This tub in the top of a robot vacuum's station holds a 2.5 litre fleece bag over the suction motor. From the tower's middle on the floor, the tower is 254 × 217 mm in plan with bulging sides, and its shell offers a rebate at z 408 and, in its front rim, a finger notch 62 mm wide and 11 deep. The motor's capsule is screwed on under z 291, with four 3.5 mm screws at radius 66 round (15, 0). An 83 mm foam filter, 6 mm thick, lies over its inlet there. Dust comes up a 36 mm pipe at (−80, 28), sealed by a 35 × 2.5 O-ring, into a hood screwed down at (−80, −5) and (−74, 61). A microswitch under the floor at (−54.7, 46), held by a 2.2 mm screw at (−54.7, 57), feels the bag's collar through a hole and locks the motor out when there is no bag. The lid turns on 3 mm pins at y 118.5, z 413, and is held by 5 mm magnets at (±55, −100.4). Suction is 6 kPa, and 20 if blocked. Mains runs below, and children's fingers must not reach the motor. 100,000 a year.

Mains and a 1,000 W motor lie under it, so the plastic is ABS V0. One moulding, 3.5 mm thick, joins tub, flange and hinge lugs, which saves joints that the suction would draw air through.

- **Breathing:** a bag lying flat would pass air only over the inlet. Sixteen radial ribs and eight posts, 16 mm high, hold it 10 mm over the filter, so that all of its fleece works.
- **Stiffness:** a blocked duct pulls the floor up with about 0.02 N/mm² × 39,000 mm² = 780 N. The ribs stiffen it, and the motor's four screws hold its middle.
- **Inlet:** slots 2.8 mm wide keep fingers out. A low fence centres the filter.
- **Pipe:** a socket under the floor squeezes the O-ring, so the pipe just plugs in.
- **Magnets:** they go in from below and pull against a 0.8 mm lip, so they can't be drawn out.

The mould pulls downward. Slides from both sides form the hinge holes.

CAD program (CadQuery, mm):

```python
"""Bag chamber."""

import math
import cadquery as cq

DRAFT = 0.6
WALL = 2
CORNER = WALL / 2  # radius of the inside corners of mouldings
SQUEEZED = 1.4
BOSS = 6
PILOT_S = 1.7
PILOT_L, CLEAR_L, BOSS_L = 2.8, 3.9, 7.5  # for ST3.5
EAR = 11
SWITCH_PEG = 4.2
TOWER_A = 127
TOWER_B = 108.5
TOWER_CORNER = 50.5
TOWER_CENTRES = (69, 51)
TOWER_WALL, TOWER_DRAFT, SEAM_Z, TOWER_TOP, TOWER_H = 3.5, 0.55, 185, 413, 420
NOTCH_W, NOTCH_H = 62, 11
CHAMBER_Z = 291
FLANGE_Z = 408
CHAMBER_INSET = 8
TURBINE, RISER, RISER_D = (15, 0), (-80, 28), 36
HOOD = (-104, -56, 3, 53, 9)
HOOD_SCREWS = [(-80, -5), (-74, 61)]
HOOD_FOOT = CHAMBER_Z + TOWER_WALL + SQUEEZED
BAG_RIBS, BAG_RIB_R, BAG_RIB_H = 16, (41.6, 85), 16  # ribs and posts hold the bag off the motor filter, so that all of it breathes
BAG_POSTS, BAG_POST_R, BAG_POST_D = 8, 28, 4
BAG = (HOOD[1] + 7, 108, -90, 90)
TOWER_HINGE = (118.5, 413)
TOWER_HINGE_X = 28
HEM_Z = TOWER_TOP + 1.2
NECK_GAP = 0.5
RIB_T = 2
MAGNETS = [(55, -100.4), (-55, -100.4)]
MAGNET_D = 5
MAGNET_LIP = 0.8
BAG_SWITCH = (HOOD[1] + 1.3, 46)


def tan(angle):
    return math.tan(math.radians(angle))


def polar(r, angle, about=(0, 0)):
    return about[0] + r * math.cos(math.radians(angle)), about[1] + r * math.sin(math.radians(angle))


def discs(d, points, start, end, draft=0):
    """Round pegs from one level to another, narrowing by the draft as they go."""
    return cq.Workplane("XY", origin=(0, 0, start)).pushPoints(points).circle(d / 2).extrude(end - start, taper=draft)


def turned(*profile, at=(0, 0)):
    """A profile of (r, z), revolved about an upright axis."""
    return cq.Workplane("XZ", origin=(*at, 0)).polyline(profile).close().revolve(360, (0, 0, 0), (0, 1, 0))


def tower_shape(inset, z):
    """The tower's plan at its seam: four bulging faces and four round corners."""
    (cx, cy), r = TOWER_CENTRES, TOWER_CORNER - inset
    side = 2 * math.degrees(math.atan((TOWER_A - TOWER_CORNER - cx) / cy))
    front = 90 - 2 * math.degrees(math.atan((TOWER_B - TOWER_CORNER - cy) / cx))
    p, m, q = (polar(r, a, TOWER_CENTRES) for a in (side, 45, front))
    a, b = TOWER_A - inset, TOWER_B - inset
    return (
        cq.Workplane("XY", origin=(0, 0, z))
        .moveTo(p[0], -p[1])
        .threePointArc((a, 0), (p[0], p[1]))
        .threePointArc((m[0], m[1]), (q[0], q[1]))
        .threePointArc((0, b), (-q[0], q[1]))
        .threePointArc((-m[0], m[1]), (-p[0], p[1]))
        .threePointArc((-a, 0), (-p[0], -p[1]))
        .threePointArc((-m[0], -m[1]), (-q[0], -q[1]))
        .threePointArc((0, -b), (q[0], -q[1]))
        .threePointArc((m[0], -m[1]), (p[0], -p[1]))
        .close()
        .val()
    )


def tower_prism(inset, start, end, draft=DRAFT):
    """The tower's plan drawn from one level to another, narrowing by the draft as it goes."""
    far = inset + abs(end - start) * tan(draft)
    return cq.Workplane(obj=cq.Solid.makeLoft([tower_shape(inset, start), tower_shape(far, end)], True))


FLARE = (TOWER_TOP - SEAM_Z) * tan(TOWER_DRAFT)  # how much further out each wall stands at the top than at the seam


def notch(grow=0):
    half, low = NOTCH_W / 2 + grow, TOWER_TOP - NOTCH_H - grow
    return (
        cq.Workplane("XZ", origin=(0, -90, 0))
        .polyline([(-half - 0.3, TOWER_TOP + 1), (-half + 3, low), (half - 3, low), (half + 0.3, TOWER_TOP + 1)])
        .close()
        .extrude(30)
        .edges("|Y and <Z")
        .fillet(4 + grow)
    )


floor, top, (hy, hz) = CHAMBER_Z + TOWER_WALL, FLANGE_Z + TOWER_WALL, TOWER_HINGE
switch_screw = polar(EAR, 90, BAG_SWITCH)

chamber = tower_prism(CHAMBER_INSET, FLANGE_Z, CHAMBER_Z).faces("<Z").edges().fillet(1.5 * TOWER_WALL)
chamber = chamber.union(tower_prism(1.8 - FLARE, FLANGE_Z, top))
underside = chamber.faces("|Z").faces(">Z[1]").val()
chamber = chamber.newObject(underside.innerWires()[0].Edges()).fillet(CORNER)

# scoop behind the finger notch
chamber = chamber.union(notch(2.5).intersect(tower_prism(TOWER_WALL - FLARE + 0.2, FLANGE_Z, 390)))
chamber = chamber.cut(tower_prism(CHAMBER_INSET + TOWER_WALL, top, floor).faces("<Z").edges().fillet(TOWER_WALL / 2))
chamber = chamber.cut(notch().cut(tower_prism(CHAMBER_INSET - 0.6, 395, TOWER_H, 1)))

# hinge lugs
neck = [(hy - 3.5, HEM_Z - NECK_GAP), (104, HEM_Z - NECK_GAP), (101, top)]
lug_profile = (
    cq.Workplane("YZ", origin=(-60, 0, 0))
    .polyline([(100, FLANGE_Z), (hy + 4, FLANGE_Z), (hy + 3.9, hz + 3.6), (hy - 3.4, hz + 3.6), *neck, (100, top)])
    .close()
    .extrude(120)
    .edges(cq.selectors.NearestToPointSelector((0, hy + 3.9, hz + 3.6)))
    .fillet(3)
    .edges(cq.selectors.NearestToPointSelector((0, hy - 3.4, hz + 3.6)))
    .fillet(2.5)
)
lugs = (
    cq.Workplane("XY", origin=(0, 0, FLANGE_Z))
    .pushPoints([(TOWER_HINGE_X - 1, 115.25), (1 - TOWER_HINGE_X, 115.25)])
    .rect(6, 29.5)
    .extrude(TOWER_H - FLANGE_Z, taper=DRAFT)
    .intersect(lug_profile)
)
chamber = chamber.union(lugs)

# the riser's socket: its mouth squeezes a 35 x 2.5 O-ring by a fifth
socket = [(0.15, 0), (4.1, 0), (4, 10), (2.4, 10), (2, 9.2), (1.96, 6), (0.25, 6)]
chamber = chamber.union(turned(*[(RISER_D / 2 + r, CHAMBER_Z - z) for r, z in socket], at=RISER))

chamber = (
    chamber.union(discs(BOSS_L, HOOD_SCREWS, floor, floor + SQUEEZED))
    .union(discs(BOSS_L, HOOD_SCREWS, CHAMBER_Z, CHAMBER_Z - 7.5, DRAFT))
    .cut(discs(PILOT_L, HOOD_SCREWS, CHAMBER_Z - 6, HOOD_FOOT))
    .union(discs(BOSS, [switch_screw], floor, floor + 6.5, DRAFT))
    .cut(discs(PILOT_S, [switch_screw], CHAMBER_Z, floor + 5))
    .cut(discs(PILOT_S, [polar(SWITCH_PEG, 90, BAG_SWITCH)], CHAMBER_Z, CHAMBER_Z + WALL))
)

# fence for the motor filter
chamber = chamber.union(turned((40.2, floor), (42.4, floor), (42.2, floor + 6), (40.4, floor + 6), at=TURBINE))

# the bag lies on these, and its air runs between them
rib_length = BAG_RIB_R[1] - BAG_RIB_R[0]
rib_top = RIB_T - 2 * BAG_RIB_H * tan(DRAFT)
rib = (
    cq.Workplane("XY")
    .slot2D(rib_length + RIB_T, RIB_T)
    .workplane(offset=BAG_RIB_H)
    .slot2D(rib_length + rib_top, rib_top)
    .loft(ruled=True)
    .val()
)
ribs = (
    cq.Workplane("XY", origin=(*TURBINE, floor))
    .polarArray(sum(BAG_RIB_R) / 2, 180 / BAG_RIBS, 360, BAG_RIBS)
    .eachpoint(lambda loc: rib.moved(loc), True)
)
posts = (
    cq.Workplane("XY", origin=(*TURBINE, floor))
    .polarArray(BAG_POST_R, 180 / BAG_POSTS, 360, BAG_POSTS)
    .circle(BAG_POST_D / 2)
    .extrude(BAG_RIB_H, taper=DRAFT)
)
bag = (
    cq.Workplane("XY", origin=((BAG[0] + BAG[1]) / 2, (BAG[2] + BAG[3]) / 2, floor))
    .rect(BAG[1] - BAG[0] - 6, BAG[3] - BAG[2] - 6)
    .extrude(BAG_RIB_H, taper=DRAFT)
)
chamber = chamber.union(posts.union(ribs).intersect(bag))

bars = [(y, math.sqrt(22 ** 2 - y * y)) for y in range(-20, 21, 5)]  # slots too narrow for a child's finger
grille = cq.Workplane("XY", origin=(*TURBINE, CHAMBER_Z))
for y, x in bars:
    grille = grille.pushPoints([(s * (2.6 + x) / 2, y) for s in (1, -1)]).slot2D(x - 2.6 + 2.8, 2.8)
capsule_ears = [polar(66, a, TURBINE) for a in (45, 135, 225, 315)]
chamber = (
    chamber.cut(grille.extrude(TOWER_WALL))
    .cut(discs(RISER_D - 4, [RISER], CHAMBER_Z, floor))
    .cut(discs(2.4, [BAG_SWITCH], CHAMBER_Z, floor))
    .cut(discs(CLEAR_L, capsule_ears, CHAMBER_Z, floor))
)

# the magnets go in from below, and pull against a lip
chamber = chamber.cut(discs(MAGNET_D + 0.1, MAGNETS, FLANGE_Z, top - MAGNET_LIP))
chamber = chamber.cut(discs(MAGNET_D - 1.5, MAGNETS, FLANGE_Z, top))

# hinge pin holes
chamber = chamber.cut(cq.Workplane("YZ").center(hy, hz).circle(3.2 / 2).extrude(TOWER_HINGE_X + 5, both=True))

result = chamber
```
